About 28,000 of these sheets a year make the toothed rotors of a two-phase stepper motor. Each rotor has two packs, 4.9 long, on either side of a magnet ring. The full step is 1.8 degrees, and the two packs must stand exactly half a tooth pitch apart.

The stator's honed bore is 11.12, and the air gap is to be 0.06. The shaft's seat is 5.5 across, with one straight keyway for both packs, 1.5 wide, its floor 2.15 from the axis. Packs are bonded on the shaft and must stay in one piece while handled. Holding torque is 10 N mm at standstill, and the rotor turns at up to 1,200 rpm, in a closed motor.

Four steps a tooth at 1.8 degrees make 50 teeth, at a pitch of 7.2 degrees. The slots between them are 0.36 wide and 0.3 deep.

The half-pitch offset costs no second die. The teeth sit a quarter pitch, 1.8 degrees, off the key. A pack that is turned over lies 1.8 degrees the other way, so the two differ by 3.6, half a pitch.

The bore is 5.52 for a bonded fit. The key is 1.48 wide and its tip, 2.25 from the axis, stays 0.1 off the keyway's floor. Bore, key and teeth are cut in one stroke so that they run true.

Fourteen sheets of 0.35 M270-35A give 4.9. Three half-sheared pegs at radius 4 lock each sheet into the next, between bore and teeth. The outside is stamped large and ground to 11.00 on the shaft, which sets the 0.06 gap.

CAD program (build123d, mm):

```python
"""Rotor lamination."""

from build123d import *

BOND_PLAY = 0.02  # on the diameter of a seat that takes retaining compound
SHEET_T = 0.35
PEG_D = 1
PEG_H = 0.2
PEG_FIT = 0.01
ROTOR_D = 11
ROTOR_TEETH = 50
TOOTH_GAP, TOOTH_DEPTH, ROTOR_PEG_OUT = 0.36, 0.3, 4
PACK_SEAT_D = 5.5
KEYWAY_W = 1.5
KEY_H = 0.5
KEY_PLAY = 0.02
ROTOR_PEGS = [tuple(Vector(-ROTOR_PEG_OUT, 0).rotate(Axis.Z, 120 * k))[:2] for k in range(3)]
ROTOR_BORE_D = PACK_SEAT_D + BOND_PLAY
TOOTH_ANGLE = 360 / ROTOR_TEETH
UNDER_FACE = (Align.CENTER, Align.CENTER, Align.MAX)


def interlock(spots):
    """Pegs under a sheet, and the pits that they leave in its top."""
    with Locations(*spots):
        Cylinder((PEG_D + PEG_FIT) / 2, PEG_H, align=UNDER_FACE)
    with Locations(*[(x, y, SHEET_T) for x, y in spots]):
        Hole(PEG_D / 2, PEG_H)


def rotor_outline(stock=0):
    """The teeth lie a quarter of a pitch off the key: a pack that is turned over is half a pitch from the other."""
    with BuildSketch() as outline:
        Circle(ROTOR_D / 2 + stock)
        with PolarLocations(ROTOR_D / 2, ROTOR_TEETH, TOOTH_ANGLE / 4):
            SlotOverall(2 * TOOTH_DEPTH, TOOTH_GAP, mode=Mode.SUBTRACT)
    return outline.sketch


def rotor_bore():
    with BuildSketch() as bore:
        Circle(ROTOR_BORE_D / 2)
        with Locations((PACK_SEAT_D / 2, 0)):
            Rectangle(2 * KEY_H, KEYWAY_W - KEY_PLAY, mode=Mode.SUBTRACT)
    return bore.sketch


with BuildPart() as sheet:
    extrude(rotor_outline(), SHEET_T)
    extrude(rotor_bore(), SHEET_T, mode=Mode.SUBTRACT)
    interlock(ROTOR_PEGS)

result = sheet.part
```
